This is the swivelling abutment for a small spring in a switch mechanism. Take the middle between two steel plates as datum. Each plate is 2 mm thick, with inner faces 12 mm from the datum and a 12.3 mm hole for this part, which swivels about 13 degrees to either side.

The spring works outside the plates, in a plane 25 mm from the datum. It is 11.5 mm across and presses with up to 162 N, square to the swivel axis, on a face 4 mm short of that axis. A flat guide rod, 6 x 3 mm, runs inside the spring and must slide through on the axis.

The part goes in from the spring's side and must not work its way out. There is grease and no water. We build 3,000 switches a year, with one in each.

The spring hangs outside the plates, so the seat needs both of them to hold it straight. It is one turned pin of free-cutting steel, blackened, with its journal cut in one chucking.

The journal is 12 across and runs through both holes. The head is 15 across and begins 0.2 mm outside the near plate. A groove just inside that plate takes a 10 mm E-clip, so head and clip hold the pin endways.

The head is milled flat 4 mm from the axis. On a 15 mm head this leaves a face 12.7 wide, enough for the 11.5 mm spring. A 7 mm cross bore passes the rod, whose diagonal is 6.7.

With 162 N acting 12 mm outside the near plate's middle, the far plate takes 75 N and the near one 237 N. The clip's groove, 10 across, bends with about 19 MPa, so the sizes follow from the spring and not from strength.

The model, in FreeCAD:

```python
"""Bias seat. It swivels in frame and cover, held by a clip, and its head takes the bias rod outside the frame."""

import FreeCAD as App
import Part
from FreeCAD import Vector

FRAME_T = 2
COVER_X = 356
FRAME_X = 384
FRAME_GAP = FRAME_X - COVER_X - 2 * FRAME_T
BIAS_X = 395
BIAS_SEAT_D, BIAS_BODY, BIAS_FLAT, BIAS_BORE, BIAS_OUT = 12, 15, 4, 7, 7
TIP_GROOVE = (10, 1.3)
CHAMFER = 0.5
ROD_X = (COVER_X + FRAME_X) / 2
SEAT_HALF = FRAME_GAP / 2 - 0.2
SEAT_END = FRAME_GAP / 2 + FRAME_T
BIAS_Z = BIAS_X - ROD_X

r, big, z, end, (groove, wide) = BIAS_SEAT_D / 2, BIAS_BODY / 2, SEAT_END + 0.2, BIAS_Z + BIAS_OUT, TIP_GROOVE

profile = Part.makePolygon([
    Vector(0, 0, -SEAT_END),
    Vector(r - CHAMFER, 0, -SEAT_END),
    Vector(r, 0, CHAMFER - SEAT_END),
    Vector(r, 0, z),
    Vector(big, 0, z),
    Vector(big, 0, end),
    Vector(0, 0, end),
    Vector(0, 0, -SEAT_END),
])
pin = Part.Face(profile).revolve(Vector(0, 0, 0), Vector(0, 0, 1), 360)

ring_base = Vector(0, 0, SEAT_HALF - wide)
ring = Part.makeCylinder(big, wide, ring_base).cut(Part.makeCylinder(groove / 2, wide, ring_base))
flat = Part.makeBox(big - BIAS_FLAT, BIAS_BODY, 2 * BIAS_OUT, Vector(-big, -big, BIAS_Z - BIAS_OUT))
bore = Part.makeCylinder(BIAS_BORE / 2, 2 * BIAS_BODY, Vector(-BIAS_BODY, 0, BIAS_Z), Vector(1, 0, 0))

result = pin.cut(ring).cut(flat).cut(bore)
Part.show(result)
```
